- Slides along a bar behind a shear's blade and carries the right end of the back stop.
- Zero: the bar's axis above the pinion's middle; x outward, y rearward, z up.
- Bar: 30 mm, ground, teeth underneath. A lever screw M10 clamps it from above.
- Pinion: 38.5 mm over its teeth, 20 mm wide, axis at z -29, with a 26 mm hub reaching x -24. Its 16 mm shaft runs outward to a dial wheel whose marked face lies at x 45.5. The marks, 67 to 80 mm from the shaft's axis, are read across an index plate, 26 x 100 x 3 mm, on the carriage. Two M4 screws hold the plate, at x 31 and 70 mm apart along y.
- Stop rod: 25 mm, axis at z -65, held between shoulders at y -50 and 50.
- End of travel: the bar's clamp stands at y -120 when the stop is 5 mm from the cutting line. It must come no closer.
- Hand-moved, in dust. 60 a year.

Bar, pinion shaft and stop rod must keep their distances, so one block holds all three. It is milled from continuously cast iron bar, which needs no pattern for 60 pieces. The ground bar and the shaft run directly in the iron. The bores for bar and stop rod are cut in one setting, to lie parallel.

The bar is guided over 100 mm, more than three diameters. A 42 mm nose reaches forward to y -120 and meets the clamp at the 5 mm setting. Without it the stop would run on into the blade.

The pinion sits in a 41 mm pocket, open toward the inside, so that it can be put in with its shaft. The shaft then has 34.5 mm of bearing.

The top lies at z 28. With the index plate on it that makes 31, below the dial's lowest marks at 38. A ledge, 35 mm wide, runs along the inner side and the front.

The part in build123d (millimetres):

```python
"""Right carriage."""

from math import ceil, radians, sin, tan
from build123d import *

X, Y, Z = Vector(1, 0, 0), Vector(0, 1, 0), Vector(0, 0, 1)
ORIGIN = Vector(0, 0, 0)
LEFT, RIGHT = SIDES = (-1, 1)
CUT = Mode.SUBTRACT
PITCH = {4: 0.7, 6: 1, 8: 1.25, 10: 1.5, 12: 1.75, 16: 2, 20: 2.5}  # ISO 261 coarse threads
CORE = {4: 3.3, 6: 5, 8: 6.8, 10: 8.5, 12: 10.2, 16: 14}  # ISO 2306 tap drills
RAKE = 2
BEAM_Y = (1, 40)
BAR_X = 720
BAR_D = 30
CLAMP_L = 70
GAUGE_AT, GAUGE_RANGE = 175, (5, 770)
CARRIAGE_Y, CARRIAGE_L, CARRIAGE_W, CARRIAGE_LEDGE, CARRIAGE_NOSE_D = 400, 100, 50, 35, 42
CARRIAGE_LEDGE_Z, CARRIAGE_BLEND, CARRIAGE_EDGE = -7, 8.5, 2
CARRIAGE_TOP, CARRIAGE_OUT = {LEFT: 36, RIGHT: 28}, {LEFT: 25, RIGHT: 45}
CARRIAGE_NOSE = CARRIAGE_Y - (GAUGE_AT - GAUGE_RANGE[0]) - BEAM_Y[1] - CLAMP_L
MODULE = 1.75
PINION_TEETH = 20
PINION_W = 20
RACK_LINE = 11.5
PINION_DROP = RACK_LINE + MODULE * PINION_TEETH / 2
GAUGE_JOURNAL_D = 16
PINION_ROOM_D, PINION_ROOM_L = 41, (CARRIAGE_W + PINION_W) / 2 + 0.5
INDEX_X = 31
INDEX_PITCH = 70
STOP_ROD_D = 25
STOP_ROD_DROP = {RIGHT: 65, LEFT: 65 + 2 * BAR_X * tan(radians(RAKE))}  # the blade's rake lifts the left bar, but the back stop lies level


def block(x, y, z, mode=Mode.ADD):
    """A box between two values on each axis."""
    with Locations((min(x), min(y), min(z))):
        Box(abs(x[1] - x[0]), abs(y[1] - y[0]), abs(z[1] - z[0]), align=Align.MIN, mode=mode)


def about(size, middle=0):
    return middle - size / 2, middle + size / 2


def facing(point, way, x_dir=None):
    """A place whose z points along way."""
    return Plane(point, x_dir=x_dir, z_dir=way).location


def rounds(points, way, d, length, mode=Mode.ADD):
    """Cylinders that start at the points and run along way."""
    with Locations(*[facing(point, way) for point in points]):
        Cylinder(d / 2, length, align=(Align.CENTER, Align.CENTER, Align.MIN), mode=mode)


def drill(points, way, d, depth):
    rounds(points, way, d, depth, CUT)


def tap(points, way, thread, depth):
    """Blind threads; their core holes are three pitches deeper."""
    drill(points, way, thread, depth)
    drill(points, way, CORE[thread], depth + ceil(3 * PITCH[thread]))


def outline(points):
    """A face from corners (u, v) or (u, v, radius)."""
    spots, ends, edges = [Vector(*p[:2]) for p in points], [], []
    for k, (point, spot) in enumerate(zip(points, spots)):
        radius = point[2] if len(point) > 2 else 0
        back, on = (spots[k - 1] - spot).normalized(), (spots[(k + 1) % len(spots)] - spot).normalized()
        half = radians(back.get_angle(on)) / 2
        ends.append((spot + back * radius / tan(half), spot + on * radius / tan(half)))
        if radius:
            edges.append(Edge.make_three_point_arc(ends[k][0], spot + (back + on).normalized() * (radius / sin(half) - radius), ends[k][1]))
    edges += [Edge.make_line(ends[k - 1][1], ends[k][0]) for k in range(len(ends))]
    return Face(Wire(edges))


def oblong(x, y, radius):
    return outline([(x[0], y[0], radius), (x[1], y[0], radius), (x[1], y[1], radius), (x[0], y[1], radius)])


side = RIGHT

with BuildPart() as body:
    inside, top, half = -side * CARRIAGE_W / 2, CARRIAGE_TOP[side], CARRIAGE_L / 2
    across = (inside, side * CARRIAGE_OUT[side])
    block(across, about(CARRIAGE_L), (-STOP_ROD_DROP[side] - 22, top))
    if side == RIGHT:
        with BuildSketch(Plane.XZ.offset(half)) as ledge:
            add(oblong((inside - CARRIAGE_LEDGE, across[1]), (CARRIAGE_LEDGE_Z, top), 0))
            Circle(CARRIAGE_NOSE_D / 2)
            fillet([v for v in ledge.vertices() if abs(v.X) < CARRIAGE_NOSE_D / 2], CARRIAGE_BLEND)
        extrude(amount=CARRIAGE_LEDGE)
        block((inside - CARRIAGE_LEDGE, inside), about(CARRIAGE_L), (CARRIAGE_LEDGE_Z, top))
        rounds([ORIGIN], -Y, CARRIAGE_NOSE_D, CARRIAGE_NOSE)
        drill([(0, -half, 0)], -Y, BAR_D + 1, CARRIAGE_NOSE)
        tap([(INDEX_X, y, top) for y in about(INDEX_PITCH)], -Z, 4, 10)
    chamfer(body.faces().sort_by(Axis.Z)[-1].outer_wire().edges(), CARRIAGE_EDGE)
    drill([(0, half, 0)], -Y, BAR_D, CARRIAGE_L)
    drill([(0, half, -STOP_ROD_DROP[side])], -Y, STOP_ROD_D, CARRIAGE_L)
    drill([(inside, 0, -PINION_DROP)], X * side, PINION_ROOM_D, PINION_ROOM_L)
    drill([(inside, 0, -PINION_DROP)], X * side, GAUGE_JOURNAL_D, CARRIAGE_L)
    drill([ORIGIN], Z, 10, top)

result = body.part
```
